Please design the catch that a service door's latch closes on. It hangs from a 10 mm steel plate across the machine; measure from that plate's rear face and lower edge, at mid-width.

The door stands behind the plate and leans 4° from upright, its top forward. Its quarter-turn cam is 14 mm wide at the tip and swings in from the side. When shut, the cam points up, with its tip 15 mm below the plate's edge, and pulls forward to back on a face 96 mm behind the plate. A rubber buffer on the door, 14 mm across, has its free end 98 mm behind the plate and 22 mm below the edge. It should be squeezed by 1 mm so that the door doesn't rattle.

Someone tugging at the shut door pulls with 200 N. Rain and dust get in. 600 a year.

Cam and buffer press on opposite faces of the same spot. The cam's face is at 96 mm and the buffer's end at 98, so a lip 3 mm thick fills the gap and squeezes the rubber by 1 mm. That sets the sheet: 3 mm S235, laser-cut and bent once.

A tongue 40 mm wide runs back from the plate and turns down into the lip. It starts 4 mm above the plate's lower edge, where there is metal to weld to, and falls by about 8° on its way. The bend lies above the cam's tip, and the lip reaches down to 29 mm below the edge, so the cam overlaps it by 14 mm. The lip leans with the door, so the cam bears flat.

A 200 N tug acts about 27 mm below the weld: 5.4 N·m on 60 mm³, or 90 MPa. The 40 mm width also lets the cam come to bear while it is still turning.

CAD program (CadQuery, mm):

```python
"""Door strike. x is forward, y to the left and z up. The plate's rear face is at x = -345, its lower edge at z = 787 and its mid-width at y = 0."""

import math
import cadquery as cq

VALVE_Z = 795
VALVE_PLATE_BACK = -345
SKIP_T = 3
DOOR = ((-489, 348), (-458, 790), (-376, 832))
LATCH_UP = 390
STRIKE_IN = 19


def polar(centre, radius, angle):
    return centre[0] + radius * math.cos(math.radians(angle)), centre[1] + radius * math.sin(math.radians(angle))


def heading(a, b):
    return math.degrees(math.atan2(b[1] - a[1], b[0] - a[0]))


def beside(start, angle, along, off=0):
    """The place so far along a slanted line, and so far to its left."""
    return polar(polar(start, along, angle), off, angle + 90)


angle = heading(*DOOR[:2])
knee, tip = beside(DOOR[0], angle, LATCH_UP + 42, -STRIKE_IN), beside(DOOR[0], angle, LATCH_UP + 22, -STRIKE_IN)
root = (VALVE_PLATE_BACK, VALVE_Z - 4)

# The sheet's upper side, with its corner outside the knee
back, down = heading(root, knee), heading(knee, tip)
outer_knee = beside(knee, back, SKIP_T * math.tan(math.radians((down - back) / 2)), -SKIP_T)
outer_root, outer_tip = beside(root, back, 0, -SKIP_T), beside(tip, down, 0, -SKIP_T)

strike = (
    cq.Workplane("XZ")
    .polyline([root, knee, tip, outer_tip, outer_knee, outer_root])
    .close()
    .extrude(20, both=True)
    .edges("|Y")
    .edges(cq.selectors.NearestToPointSelector((knee[0], 0, knee[1])))
    .fillet(SKIP_T)
    .edges("|Y")
    .edges(cq.selectors.NearestToPointSelector((outer_knee[0], 0, outer_knee[1])))
    .fillet(2 * SKIP_T)
)

result = strike
```
